- Anchors the foot of a lifting boom's hydraulic cylinder in the chassis.
- Datum: the pin's axis and the mid-plane between two chassis plates.
- The plates are 12.7 mm thick, bored 30 mm, with inner faces 44.45 mm either side of the mid-plane.
- The cylinder's eye, 85.9 mm wide, sits between them on two dry-running bushes of 30 mm bore and 40 mm length, each flush with one side of the eye.
- The cylinder pushes with up to 56 kN (63 mm bore at 180 bar) and rocks through 9°.
- This motion must stay in the bushes: the pin may not turn in the plates. A block 6.35 mm high on the left plate's outer face offers a flat, 18.8 mm from the axis.
- The pin must come out to the left for cylinder changes.
- Outdoors; 40 a year.

Bending decides this pin. Each plate carries 28 kN, and its middle lies 27.9 mm outside the middle of the nearest bush. That gives 0.78 kN m, or about 297 MPa in a 30 mm pin. Mild steel would be past its yield, so I turn it from 42CrMo4 at about 650 MPa. Shear is only 40 MPa.

The shank is 29.94 mm, with the play taken off the pin so that the plates keep a plain 30 mm bore. Bare steel would rust outdoors, and rust would wear out the lining of the dry-running bushes. I therefore turn the shank to 29.89 mm and give it 0.025 mm of hard chrome, with 29.94 mm as the size ground over the chrome. A head of 46 x 7 mm stops it on the left. One flat, 18.5 mm from the axis, lies 0.3 mm from the block and keeps the pin from turning.

The far end is tapped M8 for a screwed cap, so undoing one screw frees the pin. The shank is 114.7 mm long over plates that measure 114.3 mm. The cap therefore tightens against the pin and doesn't squeeze the plates onto the eye.

CAD program (FreeCAD, mm):

```python
"""Lift foot pin.

z runs along the pin's axis to the left; z = 0 is the left plate's outer face, 57.15 mm from the mid-plane.
"""

import FreeCAD as App
import Part
from FreeCAD import Vector

T13 = 12.7
PIN_PLAY = 0.06  # off the pin, whose size is over 0.025 mm of hard chrome
LEAD = 0.8  # lead-in chamfer
CAP_T, PIN_TAP = 7, 24  # thickness of the head, and the depth of the M8 hole
LARGE_CAP = 46
HEAD_FLAT = 4.5
PIN_SPARE = 0.4
COLUMN_W = 88.9
LIFT_PIN = 30

d = LIFT_PIN
grip = COLUMN_W + 2 * T13
head = LARGE_CAP
start = -grip - PIN_SPARE

pin = Part.makeCylinder((d - PIN_PLAY) / 2, grip + PIN_SPARE, Vector(0, 0, start))
pin = pin.fuse(Part.makeCylinder(head / 2, CAP_T)).removeSplitter()

# lead-in chamfers at both ends
ends = [e for e in pin.Edges
        if min(abs(e.CenterOfMass.z - start), abs(e.CenterOfMass.z - CAP_T)) < 1e-4]
pin = pin.makeChamfer(LEAD, ends)

pin = pin.cut(Part.makeCylinder(8 / 2, PIN_TAP, Vector(0, 0, start)))
pin = pin.cut(Part.makeBox(head / 2 + HEAD_FLAT, 2 * head, CAP_T, Vector(-head, -head, 0)))

result = pin
Part.show(result)
```
